A pinion and the front one of two taper bearings are clamped on a shaft by an end washer. This part lies between the washer and the shaft's end, and decides how far the washer can push the pinion.

Requirements, from the shaft's end face:
- shaft end Ø38, with two M8 threads 10 mm either side of the centre and two 10 mm keyways, 5 mm deep, that run out through it
- the pinion's Ø38 bore surrounds the part and ends 1 mm in front of the shaft, nominally
- the real gap varies with the bearings and is measured at assembly
- bearing preload of 0.03 mm, which must not drift
- up to 28 kN while the washer is pressed home
- exchange from the front, with only the washer off
- 600 units a year

The preload is only 0.03 mm, so the thickness has to be picked in finer steps than that. A pack of foils could settle under load. One solid shim avoids this, ground on both faces in grades 0.01 mm apart, with 1 mm as the nominal one.

It is laser-cut from DC01 strip. Mild steel is enough: 28 kN over roughly 860 mm² of contact is about 33 MPa.

The outline is a plain Ø37 disc, which leaves 0.5 mm all round in the pinion's bore, so it drops in and can't be pinched there. Two Ø9 holes, 10 mm either side of the centre, clear the M8 screws. The rest stays solid to keep the contact area large. Both faces are alike, so it can't go in the wrong way round.

The model, in FreeCAD:

```python
"""End shim."""

import FreeCAD as App
import Part
from FreeCAD import Vector
from math import cos, radians, sin

end_screw_clear_d = 9  # ISO 10642
end_shim_t = 1
pinion_bore = 38
end_screw_r = 10


def polar(r, angle):
    return r * cos(radians(angle)), r * sin(radians(angle))


def circle_of(r, count, start=0):
    return [polar(r, start + k * 360 / count) for k in range(count)]


end_places = circle_of(end_screw_r, 2, 90)
shim_inset = 0.5
end_shim_d = pinion_bore - 2 * shim_inset

part = Part.makeCylinder(end_shim_d / 2, end_shim_t)
for x, y in end_places:
    part = part.cut(Part.makeCylinder(end_screw_clear_d / 2, end_shim_t, Vector(x, y, 0)))

result = part
Part.show(result)
```
